Please design the piece that holds a robot's shoulder reducer in the shoulder wall and carries the reducer's input shaft. Distances run inward from the wall's outer seat.

- Wall: bore 86 mm, seat 107.5 mm across; ten M4 threads on a 97 mm circle, every 30° from −45° to 225°. A 5 mm dowel hole at 270° lies under the belt.
- Reducer: face at 2.5 mm, outside 86 mm, bore 64 mm, ten M4 threads on a 76 mm circle. In its bore the flexible cup starts at 7.8 mm.
- Shaft: 10 mm, in a 26 × 8 mm ball bearing from −3 to 5 mm. A 13 × 26 × 5 mm seal follows, from 6.7 mm.
- Wave generator: from 8 mm, with a 34 mm dish; its hub starts at 12.5 mm.
- Pulley: from −15.5 to −4.5 mm.
- An outer cover needs four M3 threads on the 97 mm circle, at 0°, 60°, 120° and 180°.

Peak torque is 204 N m, belt pull 170 N. Grease must stay in. 1,500 a year.

The gear runs true only if the shaft's bearing is in line with the reducer, so both seats are turned in one chucking: a 63.98 mm spigot for the reducer's 64 mm bore, and the 26 mm bearing bore. C45 suits the thin details: a 1 mm lip behind the bearing, and cover threads in a 4 mm flange.

Each of the ten reducer screws sees 204/0.038/10 = 0.54 kN. At a friction of 0.15 that takes 3.6 kN of clamp, within reach of an M4. Their heads are sunk 4 mm, flush under the pulley and belt. The flange screws' heads stand proud, but none lies at 270°, where the belt passes; only the dowel does.

A circlip in a groove holds the bearing, and the seal sits beyond it in the same bore. An O-ring groove of 61.5 mm leaves 1.25 mm for a 1.5 mm cord, a squeeze of 17%. The 32 mm hub reaches into the generator's dish with 1 mm to spare all round.

The part in CadQuery (millimetres):

```python
"""J2 adapter. z = 0 is the flange's outer face, 4 mm outside the wall's outer seat; z runs inward."""

import math
import cadquery as cq

LEAD_IN = 0.5
CLOSE = 0.02  # play, taken off the spigot that centres the reducer, H7/h6
DRIVEN = 0.02  # a hole under the size of the m6 pin that is driven into it
CLEARANCE = {2.5: 2.9, 3: 3.4, 4: 4.5, 5: 5.5, 6: 6.6, 8: 9, 10: 11}
HEAD = {2.5: 4.5, 3: 5.5, 4: 7, 5: 8.5, 6: 10, 8: 13}


class J2_UNIT:
    """Cup-type strain wave unit; lengths count from its input face."""
    d = 86
    pcd = 76
    screw = 4
    count = 10
    out_d = 64


J2_ADAPTER_PCD = 97
ADAPTER_SCREW = 4
ADAPTER_DOWEL = 5
ADAPTER_FLANGE, ADAPTER_REACH, ADAPTER_SPIGOT, ADAPTER_DEPTH, ADAPTER_HUB = 4, 6.5, 11.5, 16, 32
ADAPTER_SCREW_ANGLES = (-45, -15, 15, 45, 75, 105, 135, 165, 195, 225)  # none under the belt
COVER_SCREW_ANGLES = (0, 60, 120, 180)
INPUT_BEARING = 26
INPUT_WIDTH = 8
BORE_CIRCLIP = 1.2
BORE_GROOVE_D = 27.2
CIRCLIP_PLAY = 0.1


def polar(r, angle):
    return r * math.cos(math.radians(angle)), r * math.sin(math.radians(angle))


def ring(pcd, angles):
    """A bolt circle, by its angles or by their number."""
    if isinstance(angles, int):
        angles = [360 * k / angles for k in range(angles)]
    return [polar(pcd / 2, a) for a in angles]


def stepped(steps, way=1, edge=0.3):
    """Half section (r, z) of steps (diameter, from, to), with each outer edge broken; way is -1 in a bore."""
    points = []
    for k, (d, z0, z1) in enumerate(steps):
        r = d / 2
        before, after = (way * (d - steps[j][0]) > 0 if 0 <= j < len(steps) else True for j in (k - 1, k + 1))
        points += [(r - way * edge, z0), (r, z0 + edge)] if before else [(r, z0)]
        points += [(r, z1 - edge), (r - way * edge, z1)] if after else [(r, z1)]
    return points


def groove(start, d, z, width):
    """Sunk from the diameter start to d, from z upward."""
    inner, outer = sorted((d, start + math.copysign(1, start - d)))
    return cq.Workplane("XY", origin=(0, 0, z)).circle(outer / 2).circle(inner / 2).extrude(width)


ORING_Z = 8.3
ORING_GROOVE = 2


def oring_bore(unit):
    return unit.out_d - 2.5


def adapter(unit, pcd):
    """Holds a cup unit in the wall's bore, and carries the main bearing and the seal of its input shaft."""
    outer = stepped([(pcd + HEAD[ADAPTER_SCREW] + 2.5, 0, ADAPTER_FLANGE), (unit.d - 0.4, ADAPTER_FLANGE, ADAPTER_REACH),
                     (unit.out_d - CLOSE, ADAPTER_REACH, ADAPTER_SPIGOT), (ADAPTER_HUB, ADAPTER_SPIGOT, ADAPTER_DEPTH)], edge=LEAD_IN)
    inner = stepped([(INPUT_BEARING - 3, 0, 1), (INPUT_BEARING, 1, ADAPTER_DEPTH)], -1)
    return (
        cq.Workplane("XZ")
        .polyline(outer + inner[::-1]).close()
        .revolve(360, (0, 0, 0), (0, 1, 0))
        .copyWorkplane(cq.Workplane("XY"))
        # flange screws
        .pushPoints(ring(pcd, ADAPTER_SCREW_ANGLES))
        .circle(CLEARANCE[ADAPTER_SCREW] / 2).cutBlind(ADAPTER_FLANGE + 0.5)
        # dowel
        .pushPoints(ring(pcd, [270]))
        .circle((ADAPTER_DOWEL - DRIVEN) / 2).cutBlind(ADAPTER_FLANGE + 0.5)
        # reducer screws
        .pushPoints(ring(unit.pcd, unit.count))
        .circle(CLEARANCE[unit.screw] / 2).cutBlind(ADAPTER_REACH + 0.5)
        # reducer screw heads
        .pushPoints(ring(unit.pcd, unit.count))
        .circle((HEAD[unit.screw] + 0.5) / 2).cutBlind(unit.screw)
        # cover screws
        .pushPoints(ring(pcd, COVER_SCREW_ANGLES))
        .circle(3 / 2).cutBlind(ADAPTER_FLANGE + 1.2)
        # O-ring groove
        .cut(groove(unit.out_d, oring_bore(unit), ORING_Z - ORING_GROOVE / 2, ORING_GROOVE))
        # circlip groove
        .cut(groove(INPUT_BEARING, BORE_GROOVE_D, 1 + INPUT_WIDTH, BORE_CIRCLIP + CIRCLIP_PLAY))
    )


result = adapter(J2_UNIT, J2_ADAPTER_PCD)
```
